A pH meter's arm must stay where the hand leaves it. At each of its two knobs, a pair of these parts is squeezed between the elbow and the link's cheeks, one on each side, and supplies the friction.

- Each pair must hold 230 N mm at one joint and 300 N mm at the other, with no more than 90 N of squeeze.
- The arm should start moving smoothly, without a jerk.
- On the elbow's side it lies in a round recess, 25.2 mm across and 0.3 mm deep. It has to stay there while the link is slid on.
- From the recess's floor to the cheek is 0.8 to 1.0 mm before the knob is tightened.
- A 3.97 mm bolt passes through the centre.
- Splashes of water and 70% ethanol reach it, at 5 to 60 °C.
- Yearly need: 20,000.

Friction has to come from a light squeeze, so the radius should be as large as the recess allows. A 25 mm disc with a 4.3 mm hole has a mean friction radius of 8.5 mm. With two faces and a friction coefficient of about 0.2, 300 N mm needs 300 / (2 x 0.2 x 8.5) = 88 N. Spread over 476 mm², that is under 0.2 MPa, which is gentle on the plastic.

Acetal starts to slide with little jerk and takes up hardly any water. The part is a plain flat ring, so I cut it by laser from 0.8 mm sheet, without a tool.

At 0.8 mm it still enters the narrowest part of the gap, and it stands 0.5 mm out of its recess, so the link bears on it and not on the elbow. The recess centres it, with 0.1 mm free all round; the hole has 0.16 mm round the bolt and stays clear of it.

CAD program (CadQuery, mm):

```python
"""Friction washer."""

import cadquery as cq

FRICTION_WASHER = (25, 0.8, 4.3)

result = (
    cq.Workplane("XY")
    .circle(FRICTION_WASHER[0] / 2)
    .circle(FRICTION_WASHER[2] / 2)
    .extrude(FRICTION_WASHER[1])
)
```
